A horizontal bar carries two lifting magnets, one towards each end. Datum: the bar's middle.

- Two M8 bolts at ±42 mm clamp it sideways to a bracket with a flat face. Each bolt runs in a steel sleeve, 12 mm outside, that is welded into the bar.
- Each magnet hangs from a slide with a 32.8 mm square bore and 3 mm corner radii, held by set screws. The slides' centres are set between 165 and 217 mm from the middle.
- An M6 screw on top, at ±244 mm, stops each slide from coming off.
- The bar may not reach beyond ±275 mm.
- Worst case, one magnet carries everything: 80 Nm of upright bending and 54 Nm of sideways bending at the bolts.
- Oil mist. 40 a year.

The slides' square bore asks for a square bar, and the tool should stay light, so I take 32 x 32 x 3 mm S235 tube with 4 mm corners. It has 0.4 mm of play on each side in the slides, and its corners clear theirs.

The bolts' holes are the weak place. Ignoring the welded sleeves, the section modulus there is about 2,800 mm³ upright and 1,800 mm³ sideways. The two moments give 29 and 30 MPa, together under 60 MPa.

The sleeve holes are 12.2 mm, countersunk to 16 mm outside. The welds fill the countersinks and are dressed flush, so the bracket seats flat.

The tube is 506 mm long and ends 9 mm beyond each stop screw. A nut for that screw can be welded inside from the open end before it is capped. Sawing and drilling are all the bar needs before welding.

The model, in build123d:

```python
"""Crossbar."""

from typing import NamedTuple
from build123d import *

UP = (0, 0, 1)
DOWN = (0, 0, -1)
BOTH = (-1, 1)
ON_BASE = (Align.CENTER, Align.CENTER, Align.MIN)
CLEAR = {3: 3.4, 4: 4.5, 5: 5.5, 6: 6.6, 8: 9, 12: 12.2, 16: 16.3, 20: 20.5, 22: 22.3}  # 22.3: the IEC 60947-5-1 panel hole


class Drilling(NamedTuple):
    """A hole from its mouth along a direction. With a pitch it is tapped to its depth, and drilled three pitches further if it is blind."""
    at: tuple
    along: tuple
    d: float
    depth: float
    pitch: float = 0
    blind: bool = False
    sink: float = 0
    reamed: bool = False


CRUSH_D = 12
BAR = 32
BAR_WALL = 3
BAR_R = 4
BAR_L = 506
SADDLE_BOLTS = (-42, 42)
BAR_SLEEVE_HOLES = [Drilling((s * BAR / 2, y, 0), (-s, 0, 0), CLEAR[CRUSH_D], BAR_WALL, sink=16) for s in BOTH for y in SADDLE_BOLTS]  # chamfered for welds that are dressed flush
BAR_STOP_HOLES = [Drilling((0, s * (BAR_L / 2 - 9), BAR / 2), DOWN, CLEAR[6], BAR_WALL) for s in BOTH]


def at(point, axis=UP, x_dir=None):
    """The place whose z lies along axis."""
    return Plane(point, x_dir=x_dir, z_dir=axis).location


def half_section(outside, inside=None):
    """The section of a turned piece from rows of diameter, height and edge: a chamfer, or a radius if negative."""
    rows = [*outside, *reversed(inside or [(0, outside[0][1]), (0, outside[-1][1])])]
    if inside and inside[-1][1] < outside[-1][1]:
        rows.insert(len(outside), (0, outside[-1][1]))
    if inside and inside[0][1] > outside[0][1]:
        rows.append((0, outside[0][1]))
    with BuildSketch(Plane.XZ) as section:
        Polygon(*[(d / 2, z) for d, z, *_ in rows], align=None)
        for d, z, edge in (row for row in rows if len(row) == 3):
            corner = section.vertices().sort_by_distance((d / 2, z, 0))[0]
            chamfer(corner, edge) if edge > 0 else fillet(corner, -edge)
    return section.sketch


def drill(*holes):
    """Takes drilled, tapped and countersunk holes out of the piece that is being built."""
    for hole in holes:
        mouth = at(hole.at, hole.along)
        with Locations(mouth):
            Cylinder(hole.d / 2, hole.depth, align=ON_BASE, mode=Mode.SUBTRACT)
            if hole.sink:
                Cone(hole.sink / 2, hole.d / 2, (hole.sink - hole.d) / 2, align=ON_BASE, mode=Mode.SUBTRACT)
        if hole.blind:
            core, depth = round(hole.d - hole.pitch + 0.01, 1), hole.depth + 3 * hole.pitch
            revolve(mouth * half_section([(core, 0), (core, depth), (0.1, depth + 0.3 * core)]), Axis(hole.at, hole.along), mode=Mode.SUBTRACT)


def box_section(w, h, wall, r):
    with BuildSketch() as section:
        RectangleRounded(w, h, r)
        RectangleRounded(w - 2 * wall, h - 2 * wall, r - wall, mode=Mode.SUBTRACT)
    return section.sketch


with BuildPart() as bar:
    extrude(Plane.XZ * box_section(BAR, BAR, BAR_WALL, BAR_R), amount=BAR_L / 2, both=True)
    drill(*BAR_SLEEVE_HOLES, *BAR_STOP_HOLES)

result = bar.part
```
